Behind the stator of a 400 V fan motor, twelve coils have to be joined into three phases, a star point and three 1.7 mm leads without the phases touching, in 20,000 motors a year at up to 150 °C. Heights count from the tops of the end plate below, a collar at 31 to 32.8 mm radius and twelve lugs at 52.3 to 54 mm with 8 mm gaps; the coils between rise 0.25 mm higher. The 0.67 mm wires start at teeth 8, 10 and 12 (30° each), link 7 to 2, 9 to 4 and 11 to 6, and finish at 1, 3 and 5; splices are 3.2 mm thick, an 8 mm thermal switch lies on tooth 4 at 46.5 mm radius, and a silicone grommet (13.2 mm spigot, 17 x 2 mm rim) must be pushed against a wall 11.5 mm up, at 50.5 mm radius and 155°.

Three phases cross in one narrow ring, so each gets its own lanes, moulded in flame-retardant PA6-GF30 V0.

The 1.2 mm deck rests on collar and lugs and is raised 0.5 mm between them, which clears the coils by 0.25 mm. Three 7.6 mm keys in the lugs' gaps stop it turning.

Walls 1 mm thick and 3 mm high form three 1.5 mm lanes for the links and three 3.2 mm lanes that hold the lead splices. The star point sits between two jaws. Wires rise through twelve windows; those for links and finishes open into the bore, so uncut loops can be slipped in.

The leads pass under a bridge, so a pull on them doesn't lift the splices. Its 2 mm tunnels are cored through the deck, which avoids slides.

Two curved walls hold the grommet's spigot and end 9.5 mm up. That leaves exactly the 2 mm for its rim, and they push it home as the core goes on.

CAD program (CadQuery, mm):

```python
"""Connection ring. It lies on the rear insulator, keeps the phases' wires apart, seats the splices and the thermal switch, and carries the grommet. That insulator is the brief's end plate: the tops of its collar and lugs, from which the brief counts heights, lie at z = 9."""

import cadquery as cq

teeth = 12
core_top = -2
yoke_x = 33
shoe_x = 52
shell_end = 3
shell_collar = 8
switch_size, switch_x, switch_tooth = (8, 4), 46.5, 4
face_z = 25
flange_thick = 4.5
phases = {"U": (8, 7, 2, 1), "V": (10, 9, 4, 3), "W": (12, 11, 6, 5)}  # teeth in series from lead to star point, wound + - - + (V: - + + -)
tail_slot = 1.4
tail_gate = 2.5
tail_window = 13.5
deck_r, deck_lift, deck_thick, deck_fillet, lane_wall, lane_depth = 54.5, 0.5, 1.2, 0.6, 1, 3  # the connection ring
link_walls, lead_walls = (33, 35.5, 38, 40.5), (53.1, 48.9, 44.7)  # each phase has a narrow lane for its links and a wide one for its lead
splice_d = 3.2
star_angle = -11
star_r = 36.5
star_bay = (-29, 16)
bridge_angle, tunnel_d = 173, 2  # for leads of 1.7
lead_r = 50.5
lead_angle = 155
grommet_rim = (17, 2)
cradle_d, cradle_wall = 12.8, 1.5
flange_z = face_z - flange_thick
tooth_pitch, collar_z = 360 / teeth, core_top + shell_end + shell_collar
deck_z = collar_z + deck_lift + deck_thick
link_lanes, lead_lanes = ([(a + b) / 2 for a, b in zip(walls, walls[1:])] for walls in (link_walls, lead_walls + link_walls[-1:]))
tails = {f"{phase}{k + 1}": tail for (phase, coils), link, lead in zip(phases.items(), link_lanes, lead_lanes)
         for k, tail in enumerate(zip(coils, (lead - 0.5, link, link, link), (-1, -1, 1, -1)))}


def outline(*corners):
    """A closed outline; a third number rounds that corner."""
    points = [c[:2] for c in corners]
    plan = cq.Sketch().polygon(points + points[:1])
    for x, y, radius in (c for c in corners if len(c) == 3):
        plan = plan.reset().vertices(cq.NearestToPointSelector((x, y, 0))).fillet(radius)
    return plan.reset()


def turn(body, angle):
    return body.rotate((0, 0, 0), (0, 0, 1), angle)


def sector(start, end, *corners):
    """An outline of (r, z), revolved about z from one angle to another."""
    body = cq.Workplane("XZ").placeSketch(outline(*corners)).revolve(end - start, (0, 0, 0), (0, 1, 0))
    return turn(body, start)


def lead_bridge():
    """The leads pass under it, so that a pull on them doesn't lift the splices out of their lanes."""
    r0, r1 = link_walls[-1], deck_r - 0.1
    plan = cq.Sketch().rect(r1 - r0, 3).vertices().fillet(0.6).reset()
    body = (
        cq.Workplane("XY", origin=((r0 + r1) / 2, 0, deck_z - deck_thick))
        .placeSketch(plan)
        .extrude(tunnel_d + 2 * deck_thick, taper=4)
    )
    return turn(body, bridge_angle)


def lead_tunnels():
    """The three ways under the connection ring's bridge, cored through its deck."""
    slots = (
        cq.Workplane("XZ")
        .pushPoints([(r, collar_z) for r in lead_lanes])
        .slot2D(2 * (deck_z + tunnel_d - collar_z), tunnel_d, 90)
        .extrude(3, both=True)
    )
    return turn(slots, bridge_angle).intersect(lead_bridge())


def deck_wall(r, thick, top):
    """The section of a wall on the connection ring, rounded at its root and its crest."""
    root, crest, foot = thick / 2, thick / 2 - 0.05, thick / 2 + deck_fillet + 0.1
    half = [(foot, deck_z - deck_thick / 2), (foot, deck_z), (root, deck_z, deck_fillet), (crest, top, 0.3)]
    return [(r + side * x, *rest) for side in (1, -1) for x, *rest in half[::side]]


under, top, inner = deck_z - deck_thick, deck_z + lane_depth, yoke_x - 2.5
all_round, past_star = (0, 360), (star_bay[1], star_bay[0] + 360)
arcs = [all_round, past_star, past_star, all_round, *[(bridge_angle, coils[0] * tooth_pitch + 5) for coils in phases.values()]]

part = sector(*all_round, (inner, collar_z), (yoke_x - 0.2, collar_z), (yoke_x + 0.2, under, deck_fillet), (shoe_x + 0.4, under, deck_fillet),
              (shoe_x + 0.7, collar_z), (deck_r, collar_z), (deck_r, deck_z), (inner, deck_z))

# keys between the insulator's flanges
key_r0, key_r1 = shoe_x + 0.8, deck_r - 0.2
key = (
    cq.Workplane(cq.Plane(((key_r0 + key_r1) / 2, 0, collar_z), (1, 0, 0), (0, 0, -1)))
    .placeSketch(cq.Sketch().rect(key_r1 - key_r0, 7.6).vertices().fillet(0.5).reset())
    .extrude(1.7, taper=10)
)
for k in range(3):
    part = part.union(turn(key, tooth_pitch / 2 + 120 * k))

for r, arc in zip(link_walls + lead_walls, arcs):
    part = part.union(sector(*arc, *deck_wall(r, lane_wall, top)))
for r0, r1 in ((link_walls[0], star_r - splice_d / 2), (star_r + splice_d / 2, link_walls[-1])):  # jaws for the star point
    part = part.union(sector(star_angle - 1, star_angle + 1, (r0, deck_z), (r1, deck_z), (r1, top), (r0, top)))
part = part.union(lead_bridge()).cut(lead_tunnels())

# the cradle pushes the grommet home as the core is pressed on
cradle = cq.Workplane("XY", origin=(0, 0, under)).circle((cradle_d + 2 * cradle_wall + 1.6) / 2).extrude(deck_z - under)
for a in (0, 180):
    cradle = cradle.union(sector(a - 28, a + 28, *deck_wall((cradle_d + cradle_wall) / 2, cradle_wall, flange_z - grommet_rim[1])))
part = part.union(turn(cradle.translate((lead_r, 0, 0)), lead_angle))

for tooth, r, side in tails.values():  # a window for each tail; those of the links open into the bore, so that their loops go in uncut
    angle, r0, r1 = tooth * tooth_pitch, r - tail_slot / 2, r + tail_slot / 2
    part = part.cut(sector(*sorted((angle - side * tail_gate, angle + side * tail_window)), (r0, under), (r1, under), (r1, top), (r0, top)))
    if r in link_lanes:
        part = part.cut(sector(angle - tail_gate, angle + tail_gate, (inner - 1, collar_z), (r, collar_z), (r, top), (inner - 1, top)))

# for air and varnish
vents = (
    cq.Workplane("XY", origin=(0, 0, under))
    .polarArray(switch_x, tooth_pitch, tooth_pitch, 3, fill=False)
    .rect(9, 17)
    .extrude(top - under)
    .edges("|Z")
    .fillet(2)
)

# for the thermal switch and its leads
switch_plane = cq.Workplane("XY", origin=(switch_x - 0.5, 0, under))
switch_leads = switch_plane.center(0, 5.5).rect(6, 11).extrude(top - under).edges("|Z").fillet(1)
switch_seat = switch_plane.circle(switch_size[0] / 2 + 0.6).extrude(top - under).union(switch_leads)

result = part.cut(vents).cut(turn(switch_seat, switch_tooth * tooth_pitch))
```
